This is the first link end of a robot's lifting arm: it takes the shoulder reducer's output and passes it into a tube at right angles to the joint's axis.

From the reducer's output face, outward positive: the output is 66 mm across, with six M6 threads on a 52 mm circle. The reducer's fixed body, 85 across, begins at −3, and the turret's face lies at −30.5. The tube, 45 outside and 41 inside, has its centre at −7 and starts 72 mm from the axis. A 4 mm cross pin, parallel to the axis, stands at 92. A 5 mm cable comes out along the axis and must reach the tube. When the link turns through its half circle, other parts pass 48 mm below the axis.

The joint holds 121 Nm and peaks at 229, in rain and dust; 100 a year.

With the tube's centre 7 mm behind the output face, the link has to reach back over the reducer. I make it a cup, bored 87 round the fixed 85 mm body, which ends 0.5 mm before the turret. This keeps the arm close to its bearing.

It is milled from a 6061 billet in three set-ups; at 100 a year a casting would still need all these faces machined. The drum has a 47 mm radius, 1 mm inside the limit, and 3.5 mm of wall round the cup. Blends of 30 mm lead the load from drum to neck.

A 2 mm deep pilot centres it on the output. The six screws are sunk from outside, with 8 mm of metal under their heads.

The tube slides over a 40.8 mm spigot, 40 long, with a 0.1 mm glue gap and the cross pin. The spigot is bored 34: 229 Nm over 3,450 mm³ gives 66 MPa. An 8 mm hole turns the cable from the axis into that bore.

The part in CadQuery (millimetres):

```python
"""Upper arm root. z runs outward along the joint's axis from the reducer's mounting face, so the output face lies at z = 52; the tube runs along +y."""

from math import sqrt
import cadquery as cq

TURRET_D = 94
TURRET_MOUTH = 21.5
SPIGOT = 40
UPPER_TUBE_D = 45
TUBE_WALL = 2
GLUE_GAP = 0.2
ROOT_END = 72
ROOT_PLANE = 45
ROOT_CABLE = 57

# Shoulder joint: size 25, long cup
GEAR_D = 85
GEAR_L = 52
OUT_D = 66
OUT_CIRCLE = 52
OUT_BOLT = 6
OUT_COUNT = 6

CLEAR = {2.5: 2.9, 3: 3.4, 4: 4.5, 5: 5.5, 6: 6.6, 8: 9}
CAP_HEAD = {2.5: 4.5, 3: 5.5, 4: 7, 5: 8.5, 6: 10}
TIGHT = 0.02  # dowel holes and bearing seats are reamed or bored so much under size


def drum_and_neck(radius, half_width, end, blend, z0, z1):
    """A round head with a neck along +y, blended where the two meet."""
    blend_x = half_width + blend
    blend_y = sqrt((radius + blend) ** 2 - blend_x**2)
    k = radius / (radius + blend)
    return (
        cq.Workplane("XY", origin=(0, 0, z0))
        .moveTo(half_width, end)
        .lineTo(half_width, blend_y)
        .tangentArcPoint((blend_x * k, blend_y * k), relative=False)
        .threePointArc((0, -radius), (-blend_x * k, blend_y * k))
        .tangentArcPoint((-half_width, blend_y), relative=False)
        .lineTo(-half_width, end)
        .close()
        .extrude(z1 - z0)
    )


def seat(d, mouth, floor, lead=0.5):
    """A bore with a lead-in chamfer."""
    return (
        cq.Workplane("XZ")
        .polyline([(0, mouth), (d / 2 + lead, mouth), (d / 2, mouth + lead), (d / 2, floor), (0, floor)])
        .close()
        .revolve(360, (0, 0, 0), (0, 1, 0))
    )


mouth, outside = TURRET_MOUTH + 0.5, GEAR_L + 16
part = (
    drum_and_neck(TURRET_D / 2, 24, ROOT_END, 30, mouth, outside)
    .faces(">Z")
    .edges("not >Y")
    .fillet(12)
)

# A hollow spigot along +y for a bonded tube, with the hole for its cross pin
spigot_d = UPPER_TUBE_D - 2 * TUBE_WALL - GLUE_GAP
spigot_end = ROOT_END + SPIGOT
spigot = (
    cq.Workplane("XZ", origin=(0, ROOT_END, ROOT_PLANE))
    .circle(spigot_d / 2)
    .extrude(-SPIGOT)
    .faces(">Y")
    .edges()
    .chamfer(0.8)
)
bore = cq.Workplane("XZ", origin=(0, 47, ROOT_PLANE)).circle(34 / 2).extrude(-(spigot_end - 47))
cross_pin = (
    cq.Workplane("XY", origin=(0, ROOT_END + SPIGOT / 2, ROOT_PLANE))
    .circle((4 - TIGHT) / 2)
    .extrude(spigot_d / 2 + 1, both=True)
)
part = part.union(spigot).cut(bore).cut(cross_pin)

# The inside of the root: pilot, screws and the bend for the cable
part = part.cut(seat(GEAR_D + 2, mouth, GEAR_L - 2)).cut(seat(OUT_D, GEAR_L - 2, GEAR_L))
bend = cq.Workplane("XY", origin=(0, 0, GEAR_L)).circle(24 / 2).extrude(ROOT_CABLE + 4.5 - GEAR_L)
cable = cq.Workplane("XZ", origin=(0, 0, ROOT_CABLE)).circle(8 / 2).extrude(-47)
part = part.cut(bend).cut(cable)

result = (
    part.copyWorkplane(cq.Workplane("XY", origin=(0, 0, outside)))
    .polarArray(OUT_CIRCLE / 2, 0, 360, OUT_COUNT)
    .cboreHole(CLEAR[OUT_BOLT], CAP_HEAD[OUT_BOLT] + 0.5, outside - GEAR_L - 8, outside - GEAR_L)
)
```
